A welding robot's turret turns 170° each way on its base. If control fails, this part stops it.

- It sits upright in a cast aluminium boss, 50 mm across, 172 mm from the turning axis. The boss can be bored from below to suit, up to 58 mm deep. That leaves a 6 mm floor, which tools reach from above.
- It meets a rubber-faced iron lug on the base. The lug's pads lie 40 to 60 mm below the boss's mouth; the base's shoulder lies 67 mm below it.
- It must take 1,240 J once without breaking, and still catch the lug afterwards.
- A used one is replaced with the robot standing. The middle of the base's left and right sides lies within 157 mm of the turning axis, so a pin turned to there has a clear way down beside the base.
- It is in full view, in a damp workshop.
- 400 a year, plus spares.

A rigid stop would pass the blow into the aluminium boss, so this one absorbs it by bending. Tempered 42CrMo4 yields at about 750 MPa and stays tough.

At 24 mm diameter the plastic moment is 24³/6 x 750 = 1,730 N m, and 1,240 J bend the pin by 0.72 rad, or 41°. Its 62 mm of free length then still hang 62 x cos 41° = 47 mm down, so it catches the pads. A 20 mm pin would bend by 71°, hang down only 20 mm and slip past.

The length is 120 mm: 58 in the boss and 62 below, 5 mm clear of the base's shoulder. The diameter is 0.04 mm under the 24 mm bore, so the pin slides in by hand. Over the shoulder there is no room for that, so the turret is first turned until the boss stands over the middle of the base's left or right side. There the pin, straight or bent, passes the base with 172 - 12 - 157 = 3 mm to spare. One M8 thread, 15 mm deep in the top end, lets a single screw hold it through the boss's floor. Both ends are chamfered.

It is turned from bar sold already tempered, tapped, and blackened against rust.

CAD program (FreeCAD, mm):

```python
"""J1 stop pin. It slides into its socket and hangs on one screw. Its lower end is on z = 0, and the boss's mouth comes at z = 62."""

import math
import FreeCAD as App
import Part
from FreeCAD import Vector

PITCH = {3: 0.5, 4: 0.7, 5: 0.8, 6: 1, 8: 1.25, 10: 1.5, 12: 1.75, 16: 2, 24: 1.5}
POINT = 140  # carbide drills
PLAY = 0.04  # comes off every pilot's diameter
J1_PIN = (24, 120)
J1_PIN_M = 8


def turned(profile):
    """A solid of revolution about z through (diameter, z)."""
    points = [Vector(d / 2, 0, z) for d, z in profile]
    section = Part.Face(Part.makePolygon(points + points[:1]))
    return section.revolve(Vector(0, 0, 0), Vector(0, 0, 1), 360)


def cutter(*steps, point=POINT):
    """What a tool leaves: steps of (diameter, depth), and the drill's point."""
    profile, top = [(0, 0)], 0
    for d, depth in steps:
        profile += [(d, -top), (d, -depth)]
        top = depth
    return turned([*profile, (0, -top - d / 2 / math.tan(math.radians(point / 2)))])


def tapped(m, depth):
    pitch = PITCH[m]
    return cutter((m, depth), (m - pitch, depth + 2.5 * pitch))


J1_STOP_PIN = [(0, 0), (J1_PIN[0] - 2, 0), (J1_PIN[0] - PLAY, 1), (J1_PIN[0] - PLAY, J1_PIN[1] - 1), (J1_PIN[0] - 2, J1_PIN[1]), (0, J1_PIN[1])]
J1_PIN_THREAD = tapped(J1_PIN_M, 15).translated(Vector(0, 0, J1_PIN[1]))

result = turned(J1_STOP_PIN).cut(J1_PIN_THREAD)
Part.show(result)
```
